An M6 screw with a 12 mm washer presses 4,200 N onto each end of a power module, and this piece must lead that force into the copper baseplate without squeezing the plastic hood between. With z = 0 on the baseplate's top, the plate is 3 mm thick and has a 7.5 mm H7 hole, and its underside must stay flat on a heat sink. The hood's floor reaches z = 1 mm and has a 10.1 mm hole; should its glue let go, the piece has to keep the hood on. The hood's nearest wall is 6 mm from the axis. The screw needs a clear hole of 6.4 to 6.6 mm once everything is fitted. It is pressed in from above, 400,000 times a year.

A stepped brass bush can be cold headed without undercuts or chips, then nickel plated.

The collar, 9.7 mm in diameter, stands on the copper and carries the screw: 4,200/(π/4 × (9.7² − 7.5²)) = about 140 MPa. It is 1.15 mm high, so the flange stays 0.15 mm above the plastic and the collar always seats first. The 11 mm flange overlaps the hood's hole by 0.45 mm all round, enough to hold it back, and stays 0.5 mm off the wall.

The spigot measures 7.6 mm over the crests of its knurl, 0.1 mm more than the hole, and has a 0.25 mm lead-in. At 2.7 mm long it ends 0.3 mm short of the sink.

The bore is formed at 6.55 mm because plating and the press fit close it slightly. Its mouth has a 0.6 mm radius to guide the screw.

CAD program (CadQuery, mm):

```python
"""Bush. The collar stands on the baseplate and carries the screw's load past the plastic."""

import cadquery as cq

FIXING_D = 6.4
BASE_T = 3
BASE_HOLE = 7.5  # reamed H7
FLOOR_Z = 4
FLANGE_D, FLANGE_T, MOUTH_R = 11, 0.8, 0.6
COLLAR_D, SPIGOT_L, LEAD_IN = 9.7, 2.7, 0.25
FLANGE_GAP = 0.15  # over the case's floor, so that the collar always seats first
COLLAR_H = FLOOR_Z - BASE_T + FLANGE_GAP
PRESS_FIT = 0.1  # over the crests of the spigot's knurl, which is drawn plain
BUSH_BORE = FIXING_D + 0.15  # as headed; nickel and the press fit close it toward FIXING_D

bush = (
    cq.Workplane("XY", origin=(0, 0, -SPIGOT_L))
    .circle((BASE_HOLE + PRESS_FIT) / 2)
    .extrude(SPIGOT_L)
    .faces(">Z")
    .workplane()
    .circle(COLLAR_D / 2)
    .extrude(COLLAR_H)
    .faces(">Z")
    .workplane()
    .circle(FLANGE_D / 2)
    .extrude(FLANGE_T)
)
bush = bush.faces("<Z").edges().chamfer(LEAD_IN)
bush = bush.faces(">Z").edges().fillet(FLANGE_T / 2)
bush = bush.faces(">Z").workplane().hole(BUSH_BORE)
bush = bush.faces(">Z").edges(cq.selectors.RadiusNthSelector(0)).fillet(MOUTH_R)

result = bush
```
